Design the toothed wheel that drives, or is turned by, the link track of a toy tank. The datum is the wheel's mid-plane on its axis, with z outward.

- The track's straight links carry ribs at 1.885 mm pitch, 1.2 mm high, 1.25 mm wide at the root and 0.45 mm at the tip. One turn must advance eight links, and 12 teeth pass for each link.
- Guide lugs on the links leave a gap 9.6 mm wide, centred on z = 0.
- A hub rests on the wheel at z = 2.5 mm. Its boss, 10.2 mm square and 5.5 mm long, points inward and narrows by 0.6° a side; its corners lie on the line of two M4 screws, 13 mm either side of the axis.
- The screws' nuts, 7 mm across flats, must not turn while the screws are tightened.
- Loads: 0.34 N m, and 60 N radially.
- Dry indoor use, without grease.
- 30,000 a year.

Eight links at 12 teeth each make 96 teeth, and a pitch of 1.885 mm is module 0.6. The wheel is therefore 58.8 mm over its tips. Teeth this fine, running dry, call for acetal, and moulding forms them all at once.

The teeth are 8 mm wide and the rim 9 mm, which leaves 0.3 mm between the rim and the lugs on each side. At 96 teeth a straight flank lies within 0.05 mm of the involute and still clears the ribs, so I use it. At full torque the teeth pass on 0.34 N m / 28.8 mm = 11.8 N.

The rim's wall is about 3.4 mm under the teeth and the web is 3 mm, near enough alike to limit sink marks. Four 45° windows leave four spokes. A 1 mm raised seat meets the hub, and 1.5 mm ribs on the inner face deepen the square hole to the boss's full 5.5 mm. It tapers with the boss, with 0.1 mm of play a side. Two hexagonal pockets, 1.8 mm deep, hold the nuts.

CAD program (CadQuery, mm):

```python
"""Gear wheel. About Z, with the face that takes the hub toward +z and the hub screws on X."""

import math
import cadquery as cq

HOLE_D = 4.2
WINDOW, WINDOW_CORNER, LEAD_IN = 10.4, 0.6, 0.3
DRAFT, CORE_DRAFT = 1, 0.6
NUT_CHANNEL = 7.2
MODULE, TEETH, PRESSURE_ANGLE, TOOTH_W = 0.6, 96, 20, 8
TOOTH_STEP, TOOTH_STEP_W = 0.4, 2
WHEEL_R = MODULE * (TEETH + 2) / 2
ROOT_R = MODULE * (TEETH - 2.5) / 2
RIM_W, RIM_INNER_R, WEB_T = 9, 24.6, 3
DISC_R, DISC_RISE, SPOKE_ANGLE, WHEEL_RIB = 12, 1, 45, 1.5
HUB_SCREW_R, DIMPLE_R = 13, 21
HUB_EAR_R = 4.5
HUB_BOSS_L = WEB_T + DISC_RISE + WHEEL_RIB
NUT_SINK = 1.8


def tan(degrees):
    return math.tan(math.radians(degrees))


def polar(radius, degrees):
    return radius * math.cos(math.radians(degrees)), radius * math.sin(math.radians(degrees))


def half_section(*points):
    """A closed outline of (radius, z) points, to be revolved about Z."""
    return cq.Workplane("XZ").polyline(points).close()


def rounded_square(size, corner):
    """A square with rounded corners that point along X and Y."""
    return cq.Sketch().rect(size, size, angle=45).vertices().fillet(corner)


flank = []  # straight, as a rack's: at 96 teeth the involute is within 0.05 of it
for radius, from_pitch in ((ROOT_R, -1.25 * MODULE), (WHEEL_R, MODULE)):
    flank.append((radius, math.degrees((math.pi * MODULE / 4 - 0.04 - from_pitch * tan(PRESSURE_ANGLE)) / radius)))
tooth = [(r, -a) for r, a in flank] + flank[::-1]
web, face, shoulder = WEB_T / 2, RIM_W / 2, ROOT_R - 0.3
mouth = RIM_INNER_R + (face - web) * tan(2 * DRAFT)

wheel = (
    cq.Workplane("XY")
    .polyline([polar(r, a + k * 360 / TEETH) for k in range(TEETH) for r, a in tooth])
    .close()
    .moveTo(0, 0)
    .circle(shoulder - 1)
    .extrude(TOOTH_W / 2, both=True)
)
# the tips step down toward the outer face
wheel = wheel.cut(
    cq.Workplane("XY")
    .workplane(offset=TOOTH_W / 2)
    .circle(WHEEL_R + 1)
    .circle(WHEEL_R - TOOTH_STEP)
    .extrude(-TOOTH_STEP_W)
)
rim = [(RIM_INNER_R, web), (mouth, face), (shoulder - LEAD_IN, face), (shoulder, TOOTH_W / 2)]
wheel = wheel.union(half_section(*[(r, -z) for r, z in rim], *rim[::-1]).revolve(360, (0, 0, 0), (0, 1, 0)))

wheel = wheel.union(cq.Workplane("XY").circle(DISC_R).extrude(web, both=True))
spoke = (
    cq.Workplane("XY")
    .polyline([(0, 0)] + [polar(shoulder - 0.5, a * SPOKE_ANGLE / 2) for a in (-1, 0, 1)])
    .close()
    .extrude(web, both=True)
)
for angle in (0, 90, 180, 270):
    wheel = wheel.union(spoke.rotate((0, 0, 0), (0, 0, 1), angle))

# raised seat for the hub
seat = cq.Workplane("XY").workplane(offset=web).circle(DISC_R).extrude(DISC_RISE)
ears = (
    cq.Workplane("XY")
    .workplane(offset=web)
    .pushPoints([(-HUB_SCREW_R, 0), (HUB_SCREW_R, 0)])
    .circle(HUB_EAR_R)
    .extrude(DISC_RISE)
)
wheel = wheel.union(seat.union(ears))

# ribs on the inner face, clear of the nuts
nuts_on_y = (
    cq.Workplane("XY")
    .workplane(offset=-web - WHEEL_RIB)
    .pushPoints([(0, -HUB_SCREW_R), (0, HUB_SCREW_R)])
    .polygon(6, NUT_CHANNEL / math.cos(math.radians(30)))
    .extrude(WHEEL_RIB + NUT_SINK)
)
nuts_on_x = nuts_on_y.rotate((0, 0, 0), (0, 0, 1), 90)
ring = (
    cq.Workplane("XY")
    .workplane(offset=-web)
    .circle(DISC_R)
    .circle(DISC_R - WHEEL_RIB)
    .extrude(-WHEEL_RIB)
    .cut(nuts_on_x)
    .cut(nuts_on_y)
)
window_rib = (
    cq.Workplane("XY")
    .workplane(offset=-web)
    .placeSketch(rounded_square(WINDOW + 2 * WHEEL_RIB, WINDOW_CORNER + WHEEL_RIB))
    .extrude(-WHEEL_RIB)
)
wheel = wheel.union(ring).union(window_rib)

# the window's core runs 1 past the ribs
wheel = wheel.cut(
    cq.Workplane("XY")
    .workplane(offset=web + DISC_RISE)
    .placeSketch(rounded_square(WINDOW, WINDOW_CORNER))
    .extrude(-(HUB_BOSS_L + 1), taper=CORE_DRAFT)
)
wheel = wheel.cut(
    cq.Workplane("XY").polarArray(HUB_SCREW_R, 0, 360, 4).circle(HOLE_D / 2).extrude(RIM_W, both=True)
)
wheel = wheel.cut(nuts_on_x)  # pockets for the hub's nuts
wheel = wheel.cut(
    cq.Workplane("XY")
    .workplane(offset=web)
    .pushPoints([(-DIMPLE_R, 0), (DIMPLE_R, 0)])
    .circle(1.2)
    .extrude(-0.3)
)

result = wheel
```
